A push-together toy octopus needs a flat top for its hollow body. The top also stiffens the body, which would otherwise fold across its middle. Origin at the body's centre, x lengthwise.

1. Two spring clips hold it at x = 0. Their slots lie in its plane, end at y = ±72.5 and reach about 19 mm inward; they take board of 1.5 to 1.6 mm.
2. The walls below touch it at x = −66.7 and x = 48.4, on the centreline. They push up there with up to 1.3 N and 1.8 N, while the clips hold it down.
3. Children lift the whole 75 g figure by it, so fingers need an edge beyond the walls at both ends.
4. They also draw on it.
5. It weighs 15 g at most and is used in dry rooms.

Yearly need: 3,000.

Held down in the middle and pushed up at both ends, this piece is a beam along x. The moment at the clips is 1.3 N × 66.7 mm = 87 N mm, spread over the full width. E-flute corrugated board carries it with the flutes running lengthwise. At 1.5 mm it fits the slots, and at 450 g/m² it weighs 12 g. Solid card of that thickness would weigh about 28 g.

The slot ends fix the width at 145 mm. The length is 186 mm, centred on the clips, which leaves 26 mm beyond the front contact and 44 mm beyond the rear one for fingers. Being symmetric, it fits either way round.

It is a plain rectangle from a steel-rule die, with no slots or holes to weaken it or to spoil the drawing surface. The corners have a 0.5 mm radius, the least that the rule can make. It stays unpainted.

The model, in FreeCAD:

```python
"""Roof."""

import FreeCAD as App
import Part
from FreeCAD import Vector

BOARD = 1.5
BLANK_CORNER = 0.5  # the least radius of a steel rule
ROOF_LENGTH = 186
ROOF_WIDTH = 145

roof = Part.makeBox(
    ROOF_LENGTH,
    ROOF_WIDTH,
    BOARD,
    Vector(-ROOF_LENGTH / 2, -ROOF_WIDTH / 2, -BOARD / 2),
)
corners = [
    e
    for e in roof.Edges
    if abs(e.CenterOfMass.z) < 1e-6 and abs(e.BoundBox.ZLength - BOARD) < 1e-3
]
roof = roof.makeFillet(BLANK_CORNER, corners)

result = roof
Part.show(result)
```
